Three fingers work the lower handle of a pair of tailor's scissors through this part. It also ends the closing stroke.

Positions are from the pivot, with the handle towards +X, the thumb handle towards -Y, and z = 0 in the middle of both handles.

1. It is carried by a hardened steel ring, 3.2 mm thick and centred on z = 0. The ring's opening runs from x = 47 to 123.5, and its outside reaches x = 127.5. Three lands on the ring's -Y side, 5.5 mm long and 11 mm apart, stand 1.6 mm out from it.
2. When closed, the thumb handle's rim passes through (77, -26.5), (88.5, -28.2), (102, -30.3) and (111.5, -33). Contact is wanted near x = 102 only.
3. The finger opening must be at least 65 mm long, and 18 mm high in the middle.
4. The stop takes 294 N.
5. Overall thickness is limited to 20 mm by a storage tray.
6. Hands are damp, and use is daily.

Quantity: 200,000 a year.

Fingers need a broad, rounded bar, and the ring has no break through which a finished handle could slide on. I therefore mould black ABS round the steel. The plastic covers the ring's edges by 1.5 mm and locks itself on; the lands bear on the mould wall and hold the ring in place.

The opening is 74 mm long and about 24 mm high. The loop is mostly 11 mm thick. Its lower bar grows to 15 mm, which spreads the push of the fingers' backs when they open the scissors. The price is nearly 6 mm of plastic over the steel there, which cools slowly.

Both sides are alike and part on z = 0, with 1.5 degrees of draft.

A pad 6 mm long and 7 mm wide stands about 1.5 mm proud at x = 102, so the handles meet there first. Spread over its flat of about 30 mm², 294 N is only 10 MPa. But draft makes the handles meet first along the parting line, so local denting must be tested.

The part in FreeCAD (millimetres):

```python
"""Finger grip."""

import FreeCAD as App
import Part
from FreeCAD import Vector
from math import cos, dist, radians, sin, tan

STRIP = 3.2
COVER, NOTCH_RADIUS = 1.5, 1    # plastic over the tang's edges, and the corners between its lands
LAND, LAND_PITCH, LAND_PROUD = 5.5, 11, 0.1
DRAFT, INNER_ROUND, INNER_SHARE = 1.5, 5, 0.5
STOP_AT, STOP_ANGLE, STOP_LENGTH, STOP_WIDTH, STOP_DEPTH, STOP_RADIUS = (102, -30.25), -10, 6, 7, 3, 0.8
FINGER = dict(
    back=[(34.5, -10), (48.5, -15.8), (58, -18.5), (68, -19.8)],    # the shank's two sides, where it enters the grip
    neck=[(36, 6.2), (45.4, 9.6)],
    lands=(7, 3), covered=16,
    rows=[(68, -19.7, 68.5, -10.2, 5.5, 1.5), (71.5, -20.4, 72, -10, 5.5, 1.5), (79, -22, 79, -10.3, 5.5, 1.5),
          (89.5, -25, 90.5, -12.5, 5.5, 1.5), (101, -28.5, 103.5, -16.5, 5.5, 1.5), (111.5, -31.5, 111.5, -19.5, 5.5, 1.5),
          (119.5, -31.5, 115.5, -19.5, 5.5, 1.5), (124.5, -26, 119, -17.5, 5.5, 2), (127.5, -17.5, 121.5, -13.5, 5.5, 2),
          (129, -4, 122, -4.5, 5.5, 2), (123.5, 6.5, 117.5, 3, 5.5, 2.5), (112, 14, 108.5, 8, 6, 3),
          (96.5, 18.5, 94, 12, 6.5, 3), (79, 21, 79.5, 12.5, 7.5, 3.5), (67, 19, 68, 11, 6.5, 3.5),
          (54.5, 14.5, 57.5, 8, 5.5, 3), (45.5, 9.5, 51.5, 4.5, 5.5, 2.5), (40.5, 2, 48.5, -1, 5.5, 2.5),
          (41.5, -7.5, 49.5, -7, 5.5, 2), (47, -13, 53, -10, 5.5, 2), (55.5, -16, 57.5, -11, 5.5, 1.5),
          (61.5, -17, 62, -11, 5.5, 1.5), (65.5, -17.7, 65.5, -10.5, 5.5, 1.5), (66.7, -19, 67, -10.3, 5.5, 1.5)])
Z = Vector(0, 0, 1)


def stations(rows):
    """The curve parameter of each row, and of the first row again after a full turn."""
    middles = [((r[0] + r[2]) / 2, (r[1] + r[3]) / 2) for r in [*rows, rows[0]]]
    values = [0.0]
    for a, b in zip(middles, middles[1:]):
        values.append(values[-1] + dist(a, b))
    return values


def contour(rows, points):
    """A closed curve round the loop, through one point for each row."""
    curve = Part.BSplineCurve()
    curve.interpolate(Points=points, PeriodicFlag=True, Parameters=stations(rows))
    return curve


def direction(curve, u):
    """The unit tangent of a curve at a parameter."""
    return curve.getD1(u)[1].normalize()


def beside(rows, points, gap):
    """The points of a contour, moved to its left by the gap."""
    curve = contour(rows, points)
    return [p + Z.cross(direction(curve, u)) * gap for p, u in zip(points, stations(rows))]


def notch(tang, corner, inward, along, way):
    """The round between the tang's edge and a wall that runs inward from a corner.

    Gives its end on the wall, its middle, and how far along the tang it ends.
    """
    clear = inward.cross(Z).normalize() * way    # from the wall into the notch
    for _ in range(40):
        at = tang.parameterAtDistance(along)
        out = direction(tang, at).cross(Z)
        centre = tang.value(at) + out * NOTCH_RADIUS
        along += way * (NOTCH_RADIUS - (centre - corner).dot(clear))
    return centre - clear * NOTCH_RADIUS, centre - (out + clear).normalize() * NOTCH_RADIUS, along


def tang_plate(half):
    """The loop tang and the end of its shank, with the lands that locate it in the mould."""
    rows, (first, count) = half["rows"], half["lands"]
    outer, inner = [Vector(*r[:2], 0) for r in rows], [Vector(*r[2:4], 0) for r in rows]
    rim = contour(rows, outer)
    tang = Part.BSplineCurve()
    tang.interpolate(beside(rows, outer, COVER)[:half["covered"] + 1])
    shank = [Vector(*p, 0) for p in [*half["neck"][::-1], *half["back"]]]

    # the walls where each stretch of the tang's edge starts and ends: corner, direction inward, place along the tang
    starts = [(shank[-1], tang.StartPoint - shank[-1], 0)]
    ends = []
    for k in range(count):
        along = first + k * LAND_PITCH
        at = rim.parameterAtDistance(along)
        heading = direction(rim, at)
        inward = Z.cross(heading)
        middle = rim.value(at) - inward * LAND_PROUD
        ends.append((middle - heading * (LAND / 2), inward, along - LAND / 2))
        starts.append((middle + heading * (LAND / 2), inward, along + LAND / 2))
    ends.append((shank[0], tang.EndPoint - shank[0], tang.length()))

    edges = [Part.makeLine(a, b) for a, b in zip(shank, shank[1:])]
    edges += [Part.makeLine(a[0], b[0]) for a, b in zip(ends, starts[1:])]    # the lands' outer faces
    for start, end in zip(starts, ends):
        foot_a, middle_a, along_a = notch(tang, *start, 1)
        foot_b, middle_b, along_b = notch(tang, *end, -1)
        at_a, at_b = tang.parameterAtDistance(along_a), tang.parameterAtDistance(along_b)
        edges += [
            Part.makeLine(start[0], foot_a),
            Part.Arc(foot_a, middle_a, tang.value(at_a)).toShape(),
            tang.toShape(at_a, at_b),
            Part.Arc(tang.value(at_b), middle_b, foot_b).toShape(),
            Part.makeLine(foot_b, end[0]),
        ]

    outline = Part.Wire(Part.sortEdges(edges)[0])
    opening = Part.Wire([contour(rows, beside(rows, inner, -COVER)).toShape()])
    plate = Part.Face(outline).extrude(Z * STRIP).cut(Part.Face(opening).extrude(Z * STRIP))
    plate.translate(Vector(0, 0, -STRIP / 2))
    return plate


def grip_side(rows):
    """One side of a grip, lofted round the loop: drafted rim, rounded edge, crown, and the round into the opening."""
    def level(way, place):
        points = []
        for *ends, high, edge in rows:
            a, b = (Vector(*ends[:2], 0), Vector(*ends[2:], 0))[::way]
            inset, z = place(high, edge, min(INNER_ROUND, INNER_SHARE * (b - a).Length))
            points.append(a + (b - a).normalize() * (inset + z * tan(radians(DRAFT))) + Z * z)
        return Part.Wire([contour(rows, points).toShape()])

    def skin(curves):
        """The lofted face alone, without flat ends."""
        return Part.makeLoft(curves, False, False, False, 8).Faces[0]

    turns = [radians(a) for a in range(0, 91, 15)]
    parting = level(1, lambda high, edge, wide: (0, 0))
    outside = [level(1, lambda high, edge, wide: (edge * (1 - cos(t)), high - edge * (1 - sin(t)))) for t in turns]
    inside = [level(-1, lambda high, edge, wide: (wide * (1 - cos(t)), high * sin(t))) for t in turns]
    return [skin(curves) for curves in ([parting, outside[0]], outside, [outside[-1], inside[-1]], inside)]


def pad_outline(z):
    """The rounded outline of the stop pad at a height, drawn in by the draft."""
    x, y = STOP_LENGTH / 2 - STOP_RADIUS, STOP_DEPTH / 2 - STOP_RADIUS
    radius = STOP_RADIUS - abs(z) * tan(radians(DRAFT))
    corners = [(x, y, 0), (-x, y, 90), (-x, -y, 180), (x, -y, 270)]
    arcs = [Part.makeCircle(radius, Vector(cx, cy, z), Z, a, a + 90) for cx, cy, a in corners]
    edges = []
    for arc, following in zip(arcs, arcs[1:] + arcs[:1]):
        edges += [arc, Part.makeLine(arc.Vertexes[-1].Point, following.Vertexes[0].Point)]
    return Part.Wire(edges)


def grip_body(half):
    """A grip before the tang takes its room."""
    side = grip_side(half["rows"])
    shell = Part.makeCompound(side + [face.mirror(Vector(0, 0, 0), Z) for face in side])
    shell.sewShape()
    body = Part.makeSolid(shell)
    body.fix(1e-7, 1e-7, 1e-7)

    # the pad that stops the stroke
    pad = Part.makeLoft([pad_outline(z) for z in (-STOP_WIDTH / 2, 0, STOP_WIDTH / 2)], True, True)
    pad.translate(Vector(0, STOP_DEPTH / 2, 0))
    pad.rotate(Vector(0, 0, 0), Z, STOP_ANGLE)
    pad.translate(Vector(*STOP_AT, 0))
    return body.fuse(pad)


half = FINGER
steel = tang_plate(half)

result = grip_body(half).cut(steel)
Part.show(result)
```
